A drone's rotor pod must not turn on its round arm. Please design the piece that keys the two together.

Datum is the pod's centre, with x running along the arm toward the body. The arm is a 25 mm tube, 23 mm inside, that ends at x = -26. Two clamps, each 7 mm thick, stand at x = ±22.5; their openings are 27.8 mm square with 4.5 mm corner radii. At the same two places the tube has 3.1 mm cross holes, and M3 screws come through the clamps from both sides to pin everything. Six motor wires leave the tube's cut end and turn up or down about 32 mm out from the centre, so stay inside x = -29. Toward the body there is free tube to x = 100. The pod lifts with up to 92 N and vibrates all the time. 240 a year.

Square outside and round inside is an easy shape to print, so this is nylon powder, built along the tube's axis to keep the bore round. The outside is 27.5 mm square and the bore 25.3 mm, which leaves 0.3 mm in all for adhesive at each fit and a 1.1 mm wall at the flats. The corners are rounded to a 33.5 mm circle and so clear the radii in the clamps.

One sleeve spans both clamps, so the pod is keyed at two places 45 mm apart. Past the inner clamp the corners run out over 18 mm in a cone, down to a thin mouth on the tube, so the stiffness does not end in a step.

At the outer end a 1.2 mm lip closes in to 22.4 mm, less than the tube's 23 mm bore. The wires rub on nylon there and not on the cut edge. Cross holes of 3.4 mm let the screw tips through to the tube.

CAD program (CadQuery, mm):

```python
"""Pod sleeve."""

import cadquery as cq

CLEAR = {2: 2.4, 3: 3.4, 4: 4.5, 5: 5.5}
TUBE_D = 25
POD_CLAMP_X = 22.5
CLAMP_T = 7
SLEEVE_SQUARE, SLEEVE_CORNER_D, SLEEVE_MOUTH_D = 27.5, 33.5, 27.1
BOND_PLAY = 0.3
SLEEVE_BORE = TUBE_D + BOND_PLAY
SLEEVE_LIP, SLEEVE_LIP_D = 1.2, 22.4  # keeps the wires off the cut end of the tube
POD_TAPER = 18
SIDES = (1, -1)

clamp_x = POD_CLAMP_X
taper = POD_TAPER

end = clamp_x + CLAMP_T / 2
lip = [(-end, SLEEVE_BORE / 2), (-end, SLEEVE_LIP_D / 2), (-end - SLEEVE_LIP, SLEEVE_LIP_D / 2), (-end - SLEEVE_LIP, SLEEVE_CORNER_D / 2)]
holes = (
    cq.Workplane("XZ")
    .pushPoints([(side * clamp_x, 0) for side in SIDES])
    .circle(CLEAR[3] / 2)
    .extrude(SLEEVE_SQUARE, both=True)
)
sleeve = (
    cq.Workplane("XY")
    .polyline([*lip, (end, SLEEVE_CORNER_D / 2), (end + taper, SLEEVE_MOUTH_D / 2), (end + taper, SLEEVE_BORE / 2)])
    .close()
    .revolve(360, (0, 0, 0), (1, 0, 0))
    .intersect(cq.Workplane("XY").box(4 * (end + taper), SLEEVE_SQUARE, SLEEVE_SQUARE))
    .cut(holes)
)

result = sleeve
```
